- Closes the top of an enclosure's centre channel over a live 12 V power board. It keeps fingers off and makes the supplies' fans draw air along the channel.
- Datum: x from the channel's centre, y from the grille's front, z from the underside.
- Channel walls: inner faces at x ±26.4, 1.2 mm thick. Each has countersunk M3 holes at y 445 and 485, z 161.5, entered from outside by 5 mm long screws.
- Power board: top edge at z 165, from y 437 to 488; nearest face at x -17.6.
- Partition ahead ends at y 432.2; supply housings start at y 495.
- A lid slides over at z 173.1.
- Load: a resting hand.
- Earthed through the walls.
- One per enclosure: 4,000 a year.

The screws come in sideways, so the cover needs flanges with threads in them. I fold an inverted U from 1.21 mm galvanised steel, 62 mm long, that fits between the walls. Its underside is at z 168, 3 mm above the power board, and its top at z 169.2 stays well below the sliding lid.

Plain 1.21 mm sheet holds little more than two turns of an M3 thread. I draw a collar inward at each of the four holes, which makes the thread 2.3 mm long, about a nut's worth, without loose nuts above a live board. The 5 mm screws end about 5 mm from the board.

The flanges run 5 mm below the screw line. The steel touches both walls, which earths it. One die blanks the sheet and draws the collars, and two brake bends finish it.

The part in OpenSCAD (millimetres):

```openscad
// Channel cover.

$fn = 96;

T = 1.21;
M3 = 3;
COLLAR = 1.1;
SIDES = [1, -1];
LOW_X = 216;
PITCH = 28.5;
LANES = 6;
CAGE_W = LANES * PITCH;
DUCT_X = LOW_X - T - 16;
CHANNEL_X = DUCT_X - CAGE_W - 0.2;
HATCH_Y = [432.5, 494.5];
HATCH_Z = 168;
HATCH_SCREWS = [[445, 161.5], [485, 161.5]];

x = CHANNEL_X - 1.5 * T;
top = HATCH_Z + T / 2;
low = HATCH_SCREWS[0][1] - 5;
eps = 0.01;

// A section across the hatch, from -x to x, with its two upper corners rounded.
module section(x, low, top, radius) {
    hull() {
        translate([-x, low])
            square([2 * x, top - low - radius]);
        for (s = SIDES)
            translate([s * (x - radius), top - radius])
                circle(r = radius);
    }
}

// Cylinders at the screws of one side, between two depths below the outer face.
module pins(side, d, start, end) {
    for (p = HATCH_SCREWS)
        translate([side * (CHANNEL_X - T - start), p[0], p[1]])
            rotate([0, -side * 90, 0])
                cylinder(d = d, h = end - start);
}

// Folded sheet, with an inside radius of one thickness
module sheet() {
    translate([0, HATCH_Y[1], 0])
        rotate([90, 0, 0])
            linear_extrude(height = HATCH_Y[1] - HATCH_Y[0])
                difference() {
                    section(x + T / 2, low, top + T / 2, 2 * T);
                    section(x - T / 2, low - eps, top - T / 2, T);
                }
}

module hatch() {
    difference() {
        union() {
            sheet();
            // Drawn collars, tapped M3, on the side away from the screw; their thread is as long as a nut's
            for (s = SIDES)
                pins(s, M3 + T, T / 2, T + COLLAR);
        }
        for (s = SIDES)
            pins(s, M3, -eps, T + COLLAR + eps);
    }
}

hatch();
```
